A feeder pushes 40 mm balls from a hopper neck into a lifting column. This part is the right half of their track; a left half meets it on the plane through both tubes. Datum: column axis at floor level; positions rearward/up, right as seen from the front, mm.

- Tubes end at height 284: neck, 50 outside, at -186; column, 48 outside, 1.3 wall, at 0, bearing 245 N.
- Rotor: axis -122/210, 160 diameter, 9 thick but only 3 between 17 and 40 radius, hub 17 across to 12.3 right, carrying balls at 64 radius; 1.5 N m.
- Rotor shaft bush: 16 outside, from 12.5 to 20.5 right.
- A 34 mm bevel wheel on the rotor drives an upright 6 mm rod, 11 right of the column axis, at -122. Above the rotor axis: rod foot 11.1, pinion, 18 across, to 26.3, bush 10 x 4 from 26.6.
- Frame face 24.5 right, with notches 36 wide from height 270 up at both tubes; M4 screws at -221/290, -152/295, -34/288, 34/288, -205/149, -84/119, 24/222.
- Removable hatch round rotor axis: radii 38-90, 225-295°, flanks opening 3° toward the frame.
- Indoors; 2,000 yearly.

The ball path curves in one plane, so splitting it there lets a plain core form half of it. The part is moulded in ABS with 2.5 mm walls.

The bore is 43 mm, which gives a 40 mm ball 1.5 mm all round. From the neck the track follows the rotor at 64 mm radius, climbs a 45 degree ramp and turns into the column on a 60 mm bend. The rotor runs in a slot of 81.5 mm radius.

The column socket is 0.08 mm under the tube's diameter, so the closed halves grip it. A 1.5 mm ledge carries the tube's end: 245 N on 191 mm² is 1.3 MPa.

A round room of 27 mm radius holds the bevel gears. Inside it a small step carries the rod's foot. The shaft bush presses into a seat 0.08 mm undersize and stops against a lip. The upright bush lies across the mould's opening, so its seat is drilled and reamed afterwards. Seven bosses reach the frame.

CAD program (CadQuery, mm):

```python
"""Motor side channel. The origin is the column axis at floor level; X points rearward, Y up and Z right, as seen from the front."""

import math
import cadquery as cq

BORE_R = 21.5
BEND_R = 60
WALL = 2.5
DRAFT = 1
DEEP_DRAFT = 0.6
ROOT_R, SHUT_OFF = 1.25, 3  # inside corners of mouldings are rounded with half the wall; the lean of an edge at which the mould's halves shut on each other
PIPE_R = BORE_R + WALL
CLEAR = {2.9: 3.2, 3: 3.4, 3.5: 3.8, 4: 4.5, 5: 5.5, 6: 6.4}
CHASSIS_X = 24.5
CHASSIS_T = 3
CHASSIS_BACK = CHASSIS_X + CHASSIS_T
FEEDER_AT, NECK_Y = (-122, 210), -186
TRACK_R = FEEDER_AT[0] - NECK_Y
ROTOR_HUB_R = 8.5
GEAR_ROOM_R, GEAR_ROOM_END, GEAR_WINDOW_HALF = 27, 17.5, 7.5
SLOT_R, SLOT_HALF, RAMP = 81.5, 6.5, 45
SHAFT_D = 12
BUSH_L, BUSH_WALL, BUSH_GRIP, BUSH_LIP, DRIVE_BUSH_X = 8, 2, 0.08, 1.2, 12.5  # the shaft bush is shut in between a lip and the rotor's hub
SOCKET_FLOOR = 284
CHANNEL_TOP = 304
CHANNEL = [(-230, CHANNEL_TOP + 1, 0), (-230, 158, 40), (-178, 111, 40), (-74, 111, 5), (-74, 127, 3), (-46, 127, 10), (42, 212, 30), (42, CHANNEL_TOP + 1, 0)]
CHANNEL_SCREWS = [(-221, 290), (-152, 295), (-34, 288), (34, 288), (-205, 149), (-84, 119), (24, 222)]
JAM_SPAN = (38, 90, 225, 295)
STIR_X = 11
STIR_D = 6
STIR_GROOVE = 11
STIR_STEP, STIR_BUSH_UP, STIR_BUSH, STIR_RIB_END = 11.1, 26.6, (10, 4), 3.5  # the footstep stays clear of the pinion's small end
NECK_D = 50
LOWER_TUBE = (48, 1.3)


def polar(r, angle, centre=(0, 0)):
    return centre[0] + r * math.cos(math.radians(angle)), centre[1] + r * math.sin(math.radians(angle))


def bosses(places, d, z0, z1, draft=DEEP_DRAFT):
    """Round bosses, d across at z0, that narrow toward z1."""
    height = abs(z1 - z0)
    tip, way = d / 2 - height * math.tan(math.radians(draft)), cq.Vector(0, 0, math.copysign(1, z1 - z0))
    return cq.Workplane("XY").newObject([cq.Solid.makeCone(d / 2, tip, height, cq.Vector(x, y, z0), way) for x, y in places])


def rooted_boss(d, floor, top, r=ROOT_R / 2):
    """A boss that stands on a floor with a rounded root."""
    foot, tip = d / 2 + r + 0.05, d / 2 - (top - floor) * math.tan(math.radians(DEEP_DRAFT))
    return (
        cq.Workplane("XZ")
        .polyline([(0, floor - 1), (foot, floor - 1), (foot, floor), (d / 2, floor), (tip, top), (0, top)])
        .close()
        .revolve(360, (0, 0, 0), (0, 1, 0))
        .edges(cq.selectors.RadiusNthSelector(1))
        .fillet(r)
    )


def round_roots(body, levels, r=ROOT_R):
    """Rounds the roots of the walls that stand on these levels."""
    solid, corners = body.solids().val(), []
    for edge in solid.Edges():
        at = edge.positionAt(0.5)
        if not any(abs(at.z - z) < 1e-4 for z in levels):
            continue
        sides = edge.ancestors(solid, "Face").Faces()
        if len(sides) != 2:
            continue
        first, second = (face.normalAt(at).normalized() for face in sides)
        # beside an inside corner there is material across the bisector
        if first.cross(second).Length > 0.5 and solid.isInside(at + (first - second) * 0.01):
            corners.append(edge)
    return body.newObject(corners).fillet(r)


RAMP_START = polar(TRACK_R, RAMP - 90, FEEDER_AT)


def ball_track():
    """Down from the neck, under the rotor, up the ramp and into the column."""
    ramp_end = polar((-BEND_R * (1 - math.sin(math.radians(RAMP))) - RAMP_START[0]) / math.cos(math.radians(RAMP)), RAMP, RAMP_START)
    centre = polar(BEND_R, RAMP + 90, ramp_end)
    return (
        cq.Workplane("XY")
        .moveTo(NECK_Y, SOCKET_FLOOR)
        .lineTo(NECK_Y, FEEDER_AT[1])
        .threePointArc(polar(TRACK_R, -90, FEEDER_AT), RAMP_START)
        .lineTo(*ramp_end)
        .threePointArc(polar(BEND_R, -RAMP / 2, centre), (0, centre[1]))
        .lineTo(0, SOCKET_FLOOR)
        .wire()
    )


def over_axle(half, low, high, z0, z1, draft):
    """An oblong block on the upright rod's axis, between two heights above the rotor's; it narrows from z0 to z1."""
    return (
        cq.Workplane("XY", origin=(FEEDER_AT[0], FEEDER_AT[1] + (low + high) / 2, z0))
        .rect(2 * half, high - low)
        .extrude(z1 - z0, taper=draft)
    )


def hatch_room():
    """The wedge that the jam hatch fills; it widens toward the chassis."""
    inner, outer, a0, a1 = JAM_SPAN
    slope = math.tan(math.radians(SHUT_OFF))
    lean, z0, z1 = CHASSIS_BACK * slope, CHASSIS_BACK + 1, -1
    r0, r1, drop = inner - lean, outer + lean, (z0 - z1) * slope
    ring = (
        cq.Workplane("XZ", origin=(*FEEDER_AT, 0))
        .polyline([(r0, z0), (r1, z0), (r1 - drop, z1), (r0 + drop, z1)])
        .close()
        .revolve(360, (0, 0, 0), (0, 1, 0))
    )
    return (
        cq.Workplane("XY", origin=(*FEEDER_AT, z0))
        .polyline([(0, 0), polar(200, a0), polar(200, a1)])
        .close()
        .extrude(z1 - z0, taper=SHUT_OFF)
        .intersect(ring)
    )


drilled = True

bush_d, bush_end, bush_top = SHAFT_D + 2 * BUSH_WALL, DRIVE_BUSH_X + BUSH_L, STIR_BUSH_UP + STIR_BUSH[1]
sockets = [(NECK_Y, NECK_D / 2 + 0.05), (0, LOWER_TUBE[0] / 2 - 0.04)]
track = ball_track()

# flange, half pipe, tube sockets and the rotor's slot
channel = cq.Workplane("XY").polyline([(x, y) for x, y, _ in CHANNEL]).close().extrude(WALL)
for x, y, r in CHANNEL:
    if r:
        channel = channel.edges(cq.selectors.NearestToPointSelector((x, y, WALL / 2))).fillet(r)
for x, r in sockets:
    channel = channel.union(
        cq.Workplane("XY", origin=(x, 0, 0))
        .polyline([(0, SOCKET_FLOOR - 9), (PIPE_R - 0.5, SOCKET_FLOOR - 9), (r + WALL, SOCKET_FLOOR - WALL), (r + WALL, CHANNEL_TOP + 1), (0, CHANNEL_TOP + 1)])
        .close()
        .revolve(180, (0, 0, 0), (0, -1, 0))
    )
channel = channel.union(
    cq.Workplane("XZ", origin=(NECK_Y, SOCKET_FLOOR, 0))
    .moveTo(-PIPE_R, 0)
    .threePointArc((0, PIPE_R), (PIPE_R, 0))
    .close()
    .sweep(track)
)
channel = channel.union(bosses([FEEDER_AT], 2 * (SLOT_R + WALL), 1, SLOT_HALF + WALL, 3))
channel = round_roots(channel, [WALL, SLOT_HALF + WALL])
channel = channel.union(bosses([FEEDER_AT], 2 * (GEAR_ROOM_R + WALL), SLOT_HALF + 1, GEAR_ROOM_END + WALL, 2))
channel = channel.union(over_axle(STIR_GROOVE / 2 + WALL + 0.2, GEAR_ROOM_R - 4, CHANNEL_TOP + 1 - FEEDER_AT[1], 1, GEAR_ROOM_END + WALL, DRAFT))
channel = round_roots(channel, [SLOT_HALF + WALL])

# the drafted end face at the top
mouth_lean = math.tan(math.radians(SHUT_OFF))
channel = channel.cut(
    cq.Workplane("YZ")
    .polyline([(CHANNEL_TOP + mouth_lean, -1), (CHANNEL_TOP - 40 * mouth_lean, 40), (CHANNEL_TOP + 10, 40), (CHANNEL_TOP + 10, -1)])
    .close()
    .extrude(300, both=True)
)

channel = channel.cut(cq.Workplane("XZ", origin=(NECK_Y, SOCKET_FLOOR, 0)).circle(BORE_R).sweep(track))
for x, r in sockets:
    channel = channel.cut(
        cq.Workplane("XY", origin=(x, 0, 0))
        .polyline([(0, SOCKET_FLOOR - 5), (BORE_R - 0.3, SOCKET_FLOOR - 5), (r - 1.5, SOCKET_FLOOR), (r, SOCKET_FLOOR), (r, CHANNEL_TOP + 1), (0, CHANNEL_TOP + 1)])
        .close()
        .revolve(360, (0, 0, 0), (0, 1, 0))
    )
rotor_room = bosses([FEEDER_AT], 2 * SLOT_R, -1, SLOT_HALF, 3).faces(">Z").edges().fillet(ROOT_R)
channel = channel.cut(rotor_room)

# screw bosses, gear room and the shaft's bush
screw_boss = rooted_boss(9.5, WALL, CHASSIS_X)
for x, y in CHANNEL_SCREWS:
    channel = channel.union(screw_boss.translate((x, y, 0)))
channel = channel.cut(bosses([FEEDER_AT], 2 * GEAR_ROOM_R, SLOT_HALF - 1, GEAR_ROOM_END, 2))
channel = channel.cut(over_axle(STIR_GROOVE / 2 + 0.2, 0, CHANNEL_TOP + 2 - FEEDER_AT[1], -1, GEAR_ROOM_END, DRAFT))
channel = channel.union(bosses([FEEDER_AT], bush_d + 5, GEAR_ROOM_END + 1, DRIVE_BUSH_X))
channel = channel.union(bosses([FEEDER_AT], bush_d + 5, GEAR_ROOM_END + 1, bush_end + BUSH_LIP))
channel = round_roots(channel, [GEAR_ROOM_END, GEAR_ROOM_END + WALL])
channel = channel.union(over_axle(4, ROTOR_HUB_R + 0.5, STIR_STEP + 1, GEAR_ROOM_END + 1, STIR_X - STIR_D / 2, DEEP_DRAFT))  # the upright rod's footstep
channel = channel.union(over_axle(GEAR_WINDOW_HALF + 0.4, STIR_BUSH_UP - 1, bush_top + 0.15, GEAR_ROOM_END + 1, STIR_RIB_END, DEEP_DRAFT))
channel = channel.cut(over_axle(GEAR_WINDOW_HALF + 0.8, STIR_STEP - 0.15, STIR_BUSH_UP + 0.1, 0, CHASSIS_X, DEEP_DRAFT))
channel = channel.cut(cq.Workplane("XY", origin=(*FEEDER_AT, DRIVE_BUSH_X - 1)).circle((bush_d - BUSH_GRIP) / 2).extrude(bush_end - DRIVE_BUSH_X + 1))
channel = channel.cut(cq.Workplane("XY", origin=(*FEEDER_AT, bush_end)).circle((SHAFT_D + 1.4) / 2).extrude(CHASSIS_X - bush_end))
channel = channel.cut(bosses(CHANNEL_SCREWS, CLEAR[4] + 0.5, 0, CHASSIS_X))
channel = channel.cut(hatch_room())
if drilled:
    channel = channel.cut(
        cq.Workplane("XZ", origin=(FEEDER_AT[0], FEEDER_AT[1] + STIR_BUSH_UP - 1, STIR_X))
        .circle((STIR_BUSH[0] - BUSH_GRIP) / 2)
        .extrude(-(STIR_BUSH[1] + 2))
    )

result = channel
```
